- Function: end fitting of a product hose, clamped to a filling nozzle's inlet and removed with the hose for washing.
- Datum: the clamp face; distances run toward the hose.
- Nozzle side: sanitary flange 34 mm (DIN 32676, 20° back), 15 mm bore, gasket between. The clamp reaches 7 mm past the datum and is 26 mm across inside.
- Hose: braided PVC, 19 mm bore, 25 outside. A steel sleeve, 27 mm across once crimped, holds it from outside; the sleeve's inner lip, 3 mm wide, closes on a 22 mm diameter.
- Flow: 250 ml/s at 2 Pa s, with little pressure to spare.
- Pressure: 5.5 bar when the nozzle is blocked, which pulls at the hose with 0.55 · π/4 · 19² = 156 N.
- Sauce, cream and honey; washing at 75 °C.
- 300 are needed a year.

The fitting has to hold a hose against 156 N and still let thick product through. I turn it from 316 bar in one piece, flange and barbs together, so there is no joint between them to clean, and polish it.

The shank has a 19 mm root to suit the hose, with three barbs 20.5 mm across. Each rises gently over 5 mm from the free end and drops off within 1 mm, so the hose goes on easily and catches when pulled back.

The bore is 15 mm. That leaves a 2 mm wall under the crimp, and at 250 ml/s the 36 mm length costs about 128 · 2 · 0.036 · 0.00025 / (π · 0.015⁴) = 0.14 bar. A 13 mm bore would cost 1.8 times that.

Between flange and shank is a 22 mm collar that ends 14 mm from the face. The sleeve's lip grips its last 3 mm. The sleeve then starts at 11 mm, 4 mm clear of the clamp, which couldn't close over it.

CAD program (FreeCAD, mm):

```python
"""Nozzle tail."""

import FreeCAD as App
import Part
from FreeCAD import Vector
from math import radians, tan

NOZZLE_FLANGE = 34
FLANGE_EDGE = 2.85
FLANGE_SLOPE = tan(radians(20))
BEAD_INSET, BEAD_R, BEAD_DEPTH = 7, 1, 0.8  # the gasket's groove, on the flange's diameter less the inset
HOSE_BORE = 19
TAIL_L = 36
HOSE_STOP = 14
TAIL_BORE, TAIL_COLLAR_D, BARB_D = 15, 22, 20.5
BARBS = [corner for z in range(-TAIL_L, -HOSE_STOP - 6, 7) for corner in ((HOSE_BORE, z), (BARB_D, z + 5), (HOSE_BORE, z + 6))]  # diameter, z


def turn(*corners):
    """Revolves an outline of (diameter, z) corners about z."""
    points = [Vector(d / 2, 0, z) for d, z in corners]
    outline = Part.makePolygon(points + points[:1])
    return Part.Face(outline).revolve(Vector(0, 0, 0), Vector(0, 0, 1), 360)


def gasket_bead(flange, z):
    return Part.makeTorus((flange - BEAD_INSET) / 2, BEAD_R, Vector(0, 0, z))


def ferrule(flange, neck, bore, length):
    """A clamp ferrule: its face lies on z = 0, its neck points to -z."""
    piece = turn((bore, 0), (flange, 0), (flange, -FLANGE_EDGE), (neck, -FLANGE_EDGE - FLANGE_SLOPE * (flange - neck) / 2), (neck, -length), (bore, -length))
    return piece.cut(gasket_bead(flange, BEAD_R - BEAD_DEPTH))


flange = NOZZLE_FLANGE

tail = ferrule(flange, TAIL_COLLAR_D, TAIL_BORE, HOSE_STOP)
tail = tail.fuse(turn((TAIL_BORE, -TAIL_L), *BARBS, (HOSE_BORE, -HOSE_STOP), (TAIL_BORE, -HOSE_STOP)))

result = tail
Part.show(result)
```
